Background: an air gripper has to hang under a robot's tool flange, centred on its axis. This piece joins them.

- Flange: ISO 9409-1-31.5-4-M5. Its 40 mm rim stands 4 mm out of the housing above; four M5 threads, 8 deep, lie on a 31.5 circle at 0°, 90°, 180° and 270°; a 5 mm pin hole lies on the same circle at 45°.
- Gripper: body 42 wide and 27.6 thick, with a flat top. Two M4 threads run through its thickness, 28 apart and 28 below the top. Air fittings sit in one narrow side, which must stay open.
- The gripper must come off without disturbing the flange joint.
- Load: 2 kg, acting 128 mm below the gripper's top, in any direction.
- It works above food, in oil mist, and is wiped daily.
- 100 a year; keep it light and short.

The gripper is held through its thickness, so the adapter is a disc with two posts behind the gripper. The disc is 48 mm across. A 3 mm rim fits over the flange's 40 mm edge and centres the tool, and a pin sets its angle. Only 5 mm of disc lies between flange and gripper, enough for sunk M5 heads. The gripper lies partly over those heads but comes off by its own two screws.

Each post is 13 mm wide, 7.2 thick and 35 long. The 14 mm between them lets a key reach the rear M5 screw, whose head is 11.2 mm across. Both posts stay within the gripper's width, so the air fittings are free.

A 2 kg load pushing backward bends the posts' roots with 2 × 9.81 × 0.128 = 2.5 N m, or 11 MPa over both. 6061 is ample and light. The part is milled from square bar: posts and outline first, then the recess from the other side. Sharp outer edges on the disc and on the posts' ends could cut the hand that wipes them daily, so they have a 0.3 mm chamfer. Under the disc it has to pass the posts, so the disc's two ears stand 1 mm out round the posts' corners.

The part in OpenSCAD (millimetres):

```openscad
// Tool adapter. The bright disc over the gripper: its rim centres on the flange, and two posts hold the gripper from behind.
// z = 0 is the flange's face, 5 above the gripper's top; the posts stand on the +Y side.

$fn = 96;
eps = 0.01;

LEAD = 0.5;  // lead-in chamfers
BREAK = 0.3;  // on cut edges that a hand meets
SLIP = 0.02;  // play of a spigot in its bore
GRIP = 0.02;  // interference of a pressed dowel to 5 across
CLEAR_4 = 4.5;  // clearance holes
CLEAR_5 = 5.5;
GRIPPER_T = 27.6;
GRIPPER_TOP = -5;
GRIPPER_HOLES = [[-14, -33], [14, -33]];
FLANGE_D = 40;
FLANGE_SCREWS = [for (k = [0:3]) polar(31.5 / 2, k * 90)];
FLANGE_PIN = polar(15.75, 45);
ADAPTER_D = 48;
ADAPTER_RIM = 3;
ADAPTER_BACK = 21;
ADAPTER_END = -40;
ADAPTER_POSTS = [7, 20];

function polar(r, angle) = [r * cos(angle), r * sin(angle)];

// A round piece from z0 to z1 with chamfered ends, to be hulled.
module broken(r, z0, z1, low = BREAK, high = BREAK) {
    hull() {
        translate([0, 0, z0]) cylinder(r = r - BREAK, h = z1 - z0);
        translate([0, 0, z0 + low]) cylinder(r = r, h = z1 - high - z0 - low);
    }
}

// Clearance hole for an ISO 10642 head, which sits in the face z = 0 and points up.
module countersink(m, clear, depth) {
    rim = 1.12 * m;
    r = clear / 2;
    translate([0, 0, -eps]) {
        cylinder(r1 = rim + eps, r2 = r, h = rim - r + eps);
        cylinder(r = r, h = depth + 2 * eps);
    }
}

// Dowel hole down from z = 0, with a lead-in.
module ream(d, depth) {
    translate([0, 0, -depth - eps]) cylinder(d = d, h = depth + 2 * eps);
    translate([0, 0, -0.3]) cylinder(r1 = d / 2, r2 = d / 2 + 0.3 + eps, h = 0.3 + eps);
}

// Its ears stand 1 out of the posts' corners, so that the chamfer under the disc runs on round them.
module adapter_disc() {
    post = ADAPTER_POSTS[1] - 2;
    for (way = [1, -1])
        hull() {
            broken(ADAPTER_D / 2, GRIPPER_TOP, ADAPTER_RIM);
            translate([way * post, ADAPTER_BACK - 2, 0])
                broken(3, GRIPPER_TOP, ADAPTER_RIM);
        }
}

module adapter_posts() {
    r = 2;
    for (way = [1, -1])
        hull()
            for (x = [ADAPTER_POSTS[0] + r, ADAPTER_POSTS[1] - r],
                 y = [GRIPPER_T / 2 + r, ADAPTER_BACK - r])
                translate([way * x, y, 0])
                    broken(r, ADAPTER_END, GRIPPER_TOP + eps, high = 0);
}

difference() {
    union() {
        adapter_disc();
        adapter_posts();
    }

    // the flange's spigot
    cylinder(d = FLANGE_D + SLIP, h = ADAPTER_RIM + eps);
    translate([0, 0, ADAPTER_RIM - LEAD])
        cylinder(r1 = (FLANGE_D + SLIP) / 2, r2 = (FLANGE_D + SLIP) / 2 + LEAD + eps, h = LEAD + eps);

    for (p = FLANGE_SCREWS)
        translate([p[0], p[1], GRIPPER_TOP]) countersink(5, CLEAR_5, -GRIPPER_TOP);

    translate(FLANGE_PIN) ream(5 - GRIP, -GRIPPER_TOP);

    // the gripper's screws, through the posts
    for (p = GRIPPER_HOLES)
        translate([p[0], ADAPTER_BACK + eps, p[1]])
            rotate([90, 0, 0])
                cylinder(d = CLEAR_4, h = ADAPTER_BACK - GRIPPER_T / 2 + 2 * eps);
}
```
